- Passes the landing gear's load into the hull of a 35 kg aircraft, from inside the belly.
- Datum: centre of the gear's four M5 bolts, at the gear's top face. The bolts stand 66 mm apart lengthwise and 104 mm across, and come from below.
- The belly's inner face at the bolts rises from about 8 mm above the datum at the rear pair to 19 mm at the front pair.
- Two upright plates run lengthwise, inner faces 62 mm either side of the middle, lower edges 43 mm up. They take the load.
- A wing tube crosses 22 mm ahead of the datum, its underside 56 mm up.
- Landing on one foot: 400 N at 322 mm from the middle and 62 mm ahead of the datum. The near bolt pair pushes up with 1,440 N; the far pair pulls down with 1,040 N.
- The bolts must come out with the hull closed.
- 40 yearly.

Four bolt points on a curved, sloping belly must be tied to two plates above. That calls for a sculpted block, printed in PA12 with its underside shaped to the hull.

A 15 mm post surrounds each bolt. The near two carry 1,440 N, but unevenly, since the foot stands 62 mm ahead: the front one takes 720 + 400 × 62 / (2 × 66) = 908 N on 153 mm², or 5.9 MPa. Webs 4 mm thick join the posts of each side. The posts and a cross wall run into two side plates, 76 mm long. These overlap the hull's upright plates by 12.5 mm, so the bond there bears 1,440 / 950 = 1.5 MPa on average. The uneven load adds 188 × 66 / (12.5 × 76² / 6) = 1.0 MPa at its front end, 2.5 MPa in all.

The side plates end 55.5 mm above the datum, 0.5 mm below the wing tube's underside. At 56 mm they would leave no gap, and a print 0.3 mm too tall would keep the tube from sliding in.

Nobody can hold a nut once the hull is closed. Each lock nut therefore slides in from the front or the back, into a hexagonal slot 31 mm above the datum, under a 2 mm roof, and is bonded in. The bolts then turn out from below.

The model, in CadQuery:

```python
"""Gear bearer. Leads the gear's load into the hull's two upright plates, the cheeks. Each nut slides into a slot under a roof, and is bonded there.
Drawn in the aircraft's frame, x forward and z up: the brief's datum lies at (588, 0, 240)"""

import math
import cadquery as cq

LEFT, RIGHT = 1, -1
SIDES = (LEFT, RIGHT)
UPPER = 1
GLUE = 0.08
HULL = (  # x, top, chine height, half width, bottom, belly half width, lean above the chine
    (-970, 497, 448, 70, 308, 60, 8),
    (-900, 499, 448, 75, 301, 66, 8),
    (-750, 504, 448, 87, 288, 75, 10),
    (-600, 514, 450, 105, 274, 88, 14),
    (-400, 535, 454, 135, 256, 106, 16),
    (-200, 561, 446, 146, 238, 126, 14),
    (0, 583, 438, 151, 220, 143, 11),
    (200, 594, 432, 150, 213, 145, 9),
    (400, 578, 426, 142, 222, 137, 9),
    (600, 532, 412, 124, 249, 117, 8),
    (750, 475, 396, 98, 283, 91, 5),
    (850, 425, 379, 67, 312, 62, 3),
    (920, 381, 363, 35, 337, 32, 2),
)
HULL_WALL = 1.2
HULL_STEP = 35
CROWN_FULLNESS, BELLY_FULLNESS = 2.3, 3.6
SEAM_DRAFT = 0.04  # a faint ridge along the seam lets each shell leave its mould
PLY = 3
FRONT_CHEEK_Y = 62
GEAR_X = 588
GEAR_BOLTS = (66, 104)
EAR_W = 15
BEARER_SEAT = 271
BEARER_TOP = 295.5  # 0.5 below the wing tube, so that a tall print doesn't block it
GEAR_NUT_ROOF = 2


def through(rows, knots, s):
    """The row at s, on smooth curves that pass through the rows at the knots and never overshoot them."""
    k = max(0, min(len(rows) - 2, sum(knot <= s for knot in knots) - 1))
    step = knots[k + 1] - knots[k]
    t = (s - knots[k]) / step

    def slope(i, column):
        rates = [(rows[j + 1][column] - rows[j][column]) / (knots[j + 1] - knots[j]) for j in (max(i - 1, 0), min(i, len(rows) - 2))]
        return 2 * rates[0] * rates[1] / sum(rates) if rates[0] * rates[1] > 0 else 0

    return [(1 + 2 * t) * (1 - t) ** 2 * a + t * t * (3 - 2 * t) * b + step * t * (1 - t) * ((1 - t) * slope(k, i) - t * slope(k + 1, i)) for i, (a, b) in enumerate(zip(rows[k], rows[k + 1]))]


def row_at(rows, place):
    return through(rows, [row[0] for row in rows], place)


def traced(point, spans):
    """A spline along point(0) to point(1)."""
    ways = [(point(t + 1e-4) - point(t)) * (1e4 / spans) for t in (0, 1 - 1e-4)]
    return cq.Edge.makeSpline([point(k / spans) for k in range(spans + 1)], tangents=ways, parameters=list(range(spans + 1)), scale=False)


def oval(t, fullness):
    """Across and up on a quarter of a unit superellipse."""
    c, s = abs(math.cos(t * math.pi / 2)), abs(math.sin(t * math.pi / 2))
    reach = (c**fullness + s**fullness) ** (-1 / fullness)
    return reach * c, reach * s


def hull_row(x, inset=0, rows=HULL):
    row, ahead = row_at(rows, x), row_at(rows, x + 1)
    inward = [inset * math.hypot(1, b - a) for a, b in zip(row, ahead)]
    return [x, row[1] - inward[1], row[2], row[3] - inward[3], row[4] + inward[4], row[5] - inward[3], row[6]]


def hull_point(row, face, t, side=LEFT):
    """A point of a hull section, from the chine (0) to the seam (1)."""
    x, top, chine, half, bottom, belly, lean = row
    end, width, fullness = (top, half - lean, CROWN_FULLNESS) if face == UPPER else (bottom, belly, BELLY_FULLNESS)
    across, up = oval(t, fullness)
    return cq.Vector(x, side * (half + (width - half) * up) * across, chine + (end - chine) * up * (1 - SEAM_DRAFT * across))


def hull_edges(row, side):
    """One side of a hull section, from the bottom to the top on the left and back on the right."""
    return [traced(lambda t: hull_point(row, -side, 1 - t, side), 10), traced(lambda t: hull_point(row, side, t, side), 10)]


def hull_section(row):
    return cq.Wire.assembleEdges([*hull_edges(row, LEFT), *hull_edges(row, RIGHT)])


def hull_stations():
    return range(HULL[0][0], HULL[-1][0] + 1, HULL_STEP)


def hull(inset=0):
    return cq.Workplane(obj=cq.Solid.makeLoft([hull_section(hull_row(x, inset)) for x in hull_stations()]))


flats, nut = 8, 6.2  # across flats, whole height

# A post round each bolt, a web between each side's two, and a tie across
posts = (
    cq.Workplane("XY", origin=(GEAR_X, 0, BEARER_SEAT + nut + 0.2 + GEAR_NUT_ROOF))
    .rect(PLY, 2 * FRONT_CHEEK_Y)
    .extrude(-44)
    .rarray(1, GEAR_BOLTS[1], 1, 2)
    .rect(GEAR_BOLTS[0], 4)
    .extrude(-44)
    .rarray(*GEAR_BOLTS, 2, 2)
    .circle(EAR_W / 2)
    .extrude(-44)
    .rarray(*GEAR_BOLTS, 2, 2)
    .circle(2.75)
    .cutBlind(-44)
)

cheek_pads = (
    cq.Workplane("XY", origin=(GEAR_X, 0, BEARER_TOP))
    .pushPoints([(0, side * (FRONT_CHEEK_Y - PLY / 2)) for side in SIDES])
    .rect(GEAR_BOLTS[0] + 10, PLY)
    .extrude(-60)
)

nut_slots = (
    cq.Workplane("XY", origin=(GEAR_X, 0, BEARER_SEAT))
    .rarray(*GEAR_BOLTS, 2, 2)
    .polygon(6, (flats + 0.2) / math.cos(math.pi / 6))
    .extrude(nut + 0.2)
    .rarray(GEAR_BOLTS[0] + EAR_W, GEAR_BOLTS[1], 2, 2)
    .rect(EAR_W, flats + 0.2)
    .extrude(nut + 0.2)
)

result = posts.union(cheek_pads).intersect(hull(HULL_WALL + GLUE)).cut(nut_slots)
```
